On the side of a robot's head a flat cover hides two screws, yet must pull off by hand to reach them. Positions are in mm from the nodding axis, rearward and up. The head's flat, painted black, has rounded corners near (−101, −59), (−40, 67), (138, 59) and (79, −58). Through its 2.5 mm wall, holes 8.4 across lie at (−73, −42), (63, −37) and (60, 20), with steel washers behind. A microphone listens through a hole 6 across at (−9, 21) and needs open air. A moulding stub stands up slightly at (35, 8). The cover should suggest an ear; 1,000 a year, touched and wiped by visitors.

Pulling off by hand rules out screws and clips that wear, so three magnets, 8 mm across and 3 thick, hold it. They are glued into recesses 8.2 mm across and 0.5 deep in its back. The remaining 2.5 mm of each magnet fills the hole in the head's wall, meets the washer and also locates the cover.

It is moulded in ABS, 4 mm thick, and painted. The outline repeats the head's flat. The rim leans 3 degrees and its outer edge is rounded by 3 mm, so a wiping cloth slides over it.

A slit 2.6 mm wide draws the ear. It goes right through to the black head, which makes it look dark without a second colour, and it is left out along the ear's rear end so that the ear stays joined to the rest. Of three slots, 3.6 mm wide, the middle one lies over the microphone's hole and lets sound through; the outer two end on the head's flat and are there for looks.

A pocket 9 mm across and 0.8 deep clears the moulding stub, so the cover lies flat instead of rocking on it.

The model, in CadQuery:

```python
"""Left side cap, drawn where it sits on the robot: x runs rearward, -y to the robot's left and z up from the floor. The nodding axis lies at x = 25, z = 1232."""

import math
import cadquery as cq

GATE_POCKET_D, GATE_POCKET_H = 9, 0.8  # where a piece lies on another's gate, it has room for the vestige
NECK_X = 25
TILT_Z = 1232
HEAD_HALF = 116
CAP_T = 4
HEAD_SIDE = [(-76, 1173, 24), (-15, 1299, 8), (163, 1291, 14), (104, 1174, 40)]  # corners of the head's flat: x, z, radius
EAR_AT, EAR_L, EAR_W, EAR_TILT = (-15, 1255), 168, 52, -3
CAP_MAGNETS, MAGNET, MAGNET_SEAT = [(-48, 1190), (88, 1195), (85, 1252)], (8, 3), 0.5  # the side caps pull off, to reach the head's screws


def outline(corners, inset=0, z=0):
    """A convex wire at height z through corners (x, y) or (x, y, radius), with all its sides moved in by inset."""
    points = [cq.Vector(c[0], c[1], z) for c in corners]
    runs = []
    for k, corner in enumerate(corners):
        back, on = (points[k - 1] - points[k]).normalized(), (points[(k + 1) % len(points)] - points[k]).normalized()
        half = back.getAngle(on) / 2
        middle = (back + on).normalized()
        at = points[k] + middle * (inset / math.sin(half))
        r = corner[2] - inset if len(corner) > 2 else 0
        runs.append([at + back * (r / math.tan(half)), at + middle * (r / math.sin(half) - r), at + on * (r / math.tan(half))] if r > 0 else [at])
    edges = []
    for run, after in zip(runs, runs[1:] + runs[:1]):
        edges += [cq.Edge.makeThreePointArc(*run)] if len(run) == 3 else []
        edges.append(cq.Edge.makeLine(run[-1], after[0]))
    return cq.Wire.assembleEdges(edges)


def tapered(corners, height, taper, inset=0):
    """A solid on an outline, narrowing by taper degrees towards its far end."""
    far_inset = inset + abs(height) * math.tan(math.radians(taper))
    return cq.Solid.makeLoft([outline(corners, inset), outline(corners, far_inset, height)], True)


def gate_pocket(gate, way):
    """A shallow dish over the gate of the piece underneath."""
    return cq.Solid.makeCone(GATE_POCKET_D / 2, GATE_POCKET_D / 2 - GATE_POCKET_H, GATE_POCKET_H, cq.Vector(*gate), cq.Vector(*way))


LEFT = (0, -1, 0)
HEAD_GATE = (NECK_X + 35, -HEAD_HALF, TILT_Z + 8)  # on a shell's flat, under the side cap


def ear_plane(y):
    return cq.Workplane("XZ", origin=(EAR_AT[0], -y, EAR_AT[1])).transformed(rotate=(0, 0, EAR_TILT))


def make_left_side_cap():
    back = cq.Workplane("XZ", origin=(0, -HEAD_HALF, 0))
    cap = cq.Workplane(obj=tapered(HEAD_SIDE, CAP_T, 3).moved(back.plane.location))
    cap = cap.faces("<Y").edges().fillet(CAP_T - 1)

    # a dark slit runs round the ear, except at its rear end
    ear = ear_plane(HEAD_HALF + CAP_T)
    ear_corners = [(-6, -EAR_W / 2, 26), (EAR_L - 18, -EAR_W / 2), (EAR_L, EAR_W / 2), (10, EAR_W / 2, 22)]
    rear_end = [(EAR_L - 42, -EAR_W), (EAR_L + 30, -EAR_W), (EAR_L + 30, EAR_W), (EAR_L + 4, EAR_W)]
    slit = (
        cq.Workplane(obj=tapered(ear_corners, -CAP_T, 1.5, -1.3))
        .cut(cq.Workplane(obj=tapered(ear_corners, -CAP_T, -1.5, 1.3)))
        .cut(cq.Workplane(obj=tapered(rear_end, -CAP_T, -1.5)))
    )
    cap = cap.cut(cq.Workplane(obj=slit.val().moved(ear.plane.location)))

    narrowing = 2 * CAP_T * math.tan(math.radians(1.5))
    for step, length in ((-10, 12), (0, 24), (10, 12)):  # microphone slots
        slot = (
            ear_plane(HEAD_HALF + CAP_T)
            .center(EAR_W / 2 + 5 + step, 0)
            .slot2D(length, 3.6, 66)
            .workplane(offset=-CAP_T)
            .slot2D(length - narrowing, 3.6 - narrowing, 66)
            .loft(ruled=True, combine=False)
        )
        cap = cap.cut(slot)

    cap = cap.cut(back.pushPoints(CAP_MAGNETS).circle(MAGNET[0] / 2 + 0.1).extrude(MAGNET_SEAT))
    return cap.cut(cq.Workplane(obj=gate_pocket(HEAD_GATE, LEFT)))


result = make_left_side_cap()
```
